The fixed half of a drone's outrunner motor is built on this part. Datum: its mounting face on the motor's axis, z up, in mm.

- Four M3 screws on a 19 circle come up from below and reach z = 5 at most.
- A wound stator, bore 14 and height 15, is bonded on with its core from z = 8.5. Its coils hang down to z = 6, and a ring of links under them to 5.4.
- Three leads leave sideways between two screws, 9 wide in all, from radius 11.7 outward and 1 to 4 above the face.
- Two 685 bearings (5 × 11 × 5) carry the shaft, at z = 1.5 to 6.5 and 21.5 to 26.5. Their spacing sets a preload.
- Loads: 44 N upward through the lower bearing, 0.74 N m of torque on the stator.
- Cooling air must get out at the bottom; dust is likely.
- 48,000 a year.

The two bearing seats must share one axis, so this is lathe work: 7075-T6 bar, turned, then milled and tapped at the foot, and anodised.

The seats are held between 10.977 and 10.995 mm for a press fit on the 11 mm outer rings. Between them the bore narrows to 9.5 mm. The lower shoulder takes the 44 N, and both are held to ±0.05 mm because they set the preload. The tube's wall at the upper seat is 1.5 mm.

Outside, it measures 13.95 mm, which leaves the stator's adhesive 0.025 mm a side. The bond sees only 0.16 MPa: 0.74 N m at 7 mm radius, over 660 mm². A ledge of 15.6 mm sets the stator's height.

The foot is 26 mm across and 4.5 mm thick, with an M3 thread through each of its four lobes. Scallops of 6 mm radius between the lobes make it a cross. One lets the leads out, and all four pass air.

The part in FreeCAD (millimetres):

```python
"""Motor base."""

import math
import FreeCAD as App
import Part
from FreeCAD import Vector

MOTOR_PCD = 19
BASE_D, BASE_T, SCALLOP_R, SCALLOP_AT = 26, 4.5, 6, 14.5
LEDGE_D, TUBE_D, TUBE_TOP, TUBE_BORE = 15.6, 13.95, 26.5, 9.5
BEARING_W = 5
BEARING_SEAT = 10.99
LOWER_BEARING_Z = 1.5
STATOR_Z = 8.5
LEAD_IN = 0.3


def square(side):
    """The four corners of a hole pattern."""
    return [(a * side / 2, b * side / 2) for a in (1, -1) for b in (1, -1)]


def section_xz(points):
    """A half section (radius, z), ready to revolve."""
    corners = [Vector(r, 0, z) for r, z in points]
    return Part.Face(Part.makePolygon(corners + corners[:1]))


MOTOR_HOLES = square(MOTOR_PCD / math.sqrt(2))  # all four on the 19 mm circle


def base_foot():
    """The base's cross-shaped foot."""
    foot = Part.makeCylinder(BASE_D / 2, BASE_T)
    for x, y in [(SCALLOP_AT, 0), (0, SCALLOP_AT), (-SCALLOP_AT, 0), (0, -SCALLOP_AT)]:
        foot = foot.cut(Part.makeCylinder(SCALLOP_R, BASE_T, Vector(x, y, 0)))
    return foot


seat, bore, tube = BEARING_SEAT / 2, TUBE_BORE / 2, TUBE_D / 2
lower, upper = LOWER_BEARING_Z + BEARING_W, TUBE_TOP - BEARING_W
origin, axis = Vector(0, 0, 0), Vector(0, 0, 1)

body = section_xz([(0, 0), (LEDGE_D / 2, 0), (LEDGE_D / 2, STATOR_Z), (tube, STATOR_Z), (tube, TUBE_TOP - LEAD_IN),
                   (tube - LEAD_IN, TUBE_TOP), (0, TUBE_TOP)]).revolve(origin, axis, 360)
inside = section_xz([(0, 0), (seat + LEAD_IN, 0), (seat, LEAD_IN), (seat, lower), (bore, lower), (bore, upper), (seat, upper),
                     (seat, TUBE_TOP - LEAD_IN), (seat + LEAD_IN, TUBE_TOP), (0, TUBE_TOP)]).revolve(origin, axis, 360)

base = base_foot().fuse(body).removeSplitter().cut(inside)
for x, y in MOTOR_HOLES:
    base = base.cut(Part.makeCylinder(3 / 2, BASE_T, Vector(x, y, 0)))  # M3

result = base.removeSplitter()
Part.show(result)
```
